Two shafts in a gearbox stand end to end in separate housings and may be 0.1 mm out of line. This part passes torque between them without loading their bearings. Zero is the floor of the first socket.

- Sockets: facing each other, floors 38 mm apart, each 10 mm deep. Involute spline, 14 teeth, module 0.8, 25° pressure angle, inner diameter 10.5 mm, root 13.2 mm. Teeth are full between 3.1 and 9 mm from each floor.
- Torque: 12 N m accelerating, 20 N m in an emergency, both ways, up to 4,000 rpm.
- A 51:1 reduction follows. Play at both ends together may cost 1.2 arcminutes at its output.
- Greased once, with constant small rubbing in the teeth.
- It must go in by hand.
- Annual quantity: 800.

The misalignment asks for a loose spline at each end, and the backlash limits how loose. I thin the teeth by 0.04 mm. At 5.6 mm radius, over two ends and divided by 51, that is 0.96 arcminute.

The quill is 36 mm long, which leaves 1 mm at each floor, so it floats and can't push on either shaft. Both ends have 10 mm of spline, 12.8 mm outside.

Between them the waist is 9 mm. It lies below the 9.2 mm tooth roots, so the hob runs out freely and both splines are cut in one holding, with their teeth in line. Shear there is 16 × 20,000 / (π × 9³) = 140 MPa in an emergency.

That suits 42CrMo4, turned from bar and hardened to 48 HRC. Small rubbing under load causes fretting, which hard, greased flanks resist.

The part in CadQuery (millimetres):

```python
"""Quill. z = 0 is its own end, which stands 1 mm from the first socket's floor."""

import math
import cadquery as cq

EDGE, LEAD = 0.3, 0.5  # broken edge, lead-in chamfer
UNDERCUT_W = 2
SPLINE_MODULE, SPLINE_TEETH, SPLINE_ANGLE, SPLINE_PLAY = 0.8, 14, 25, 0.04
SPLINE_D = SPLINE_MODULE * SPLINE_TEETH
QUILL_D, QUILL_ROOT_D, QUILL_WAIST_D = SPLINE_D + 2 * SPLINE_MODULE, SPLINE_D - 2.5 * SPLINE_MODULE, 9
QUILL_L = 36
SOCKET_L = 10
QUILL_OUTSIDE = [
    (QUILL_D / 2 - LEAD, 0), (QUILL_D / 2, LEAD), (QUILL_D / 2, SOCKET_L),
    (QUILL_WAIST_D / 2, SOCKET_L + UNDERCUT_W), (QUILL_WAIST_D / 2, QUILL_L - SOCKET_L - UNDERCUT_W),
    (QUILL_D / 2, QUILL_L - SOCKET_L), (QUILL_D / 2, QUILL_L - LEAD), (QUILL_D / 2 - LEAD, QUILL_L)]


def polar(circle, angle):
    return circle / 2 * math.cos(math.radians(angle)), circle / 2 * math.sin(math.radians(angle))


def spline_flank(start_d, end_d, play=0):
    """Points up the involute flank of the spline tooth that lies on +x, as (diameter, angle)."""
    def involute(d):
        angle = math.acos(min(SPLINE_D * math.cos(math.radians(SPLINE_ANGLE)) / d, 1))
        return math.tan(angle) - angle

    diameters = [start_d + (end_d - start_d) * k / 7 for k in range(8)]
    return [(d, math.degrees(math.pi / SPLINE_TEETH / 2 - play / SPLINE_D + involute(SPLINE_D) - involute(d))) for d in diameters]


def spline_section(minor_d, major_d, play=0):
    flank = spline_flank(minor_d, major_d, play)
    pitch = 360 / SPLINE_TEETH
    root_angle = flank[0][1]
    section = cq.Workplane("XY").moveTo(*polar(minor_d, -root_angle))
    for k in range(SPLINE_TEETH):
        turn = k * pitch
        right = [polar(d, turn - angle) for d, angle in flank]
        left = [polar(d, turn + angle) for d, angle in flank]
        section = (
            section.spline(right[1:], includeCurrent=True)
            .threePointArc(polar(major_d, turn), left[-1])
            .spline(left[-2::-1], includeCurrent=True)
            .threePointArc(polar(minor_d, turn + pitch / 2), polar(minor_d, turn + pitch - root_angle))
        )
    return section.close()


blank = (
    cq.Workplane("YZ")
    .polyline([(0, 0), *QUILL_OUTSIDE, (0, QUILL_L)])
    .close()
    .revolve(360, (0, 0), (0, 1))
)

# the teeth stand a little proud of the blank, which trims them to length and diameter
quill = spline_section(QUILL_ROOT_D, QUILL_D + EDGE, SPLINE_PLAY).extrude(QUILL_L).intersect(blank)

result = quill
```
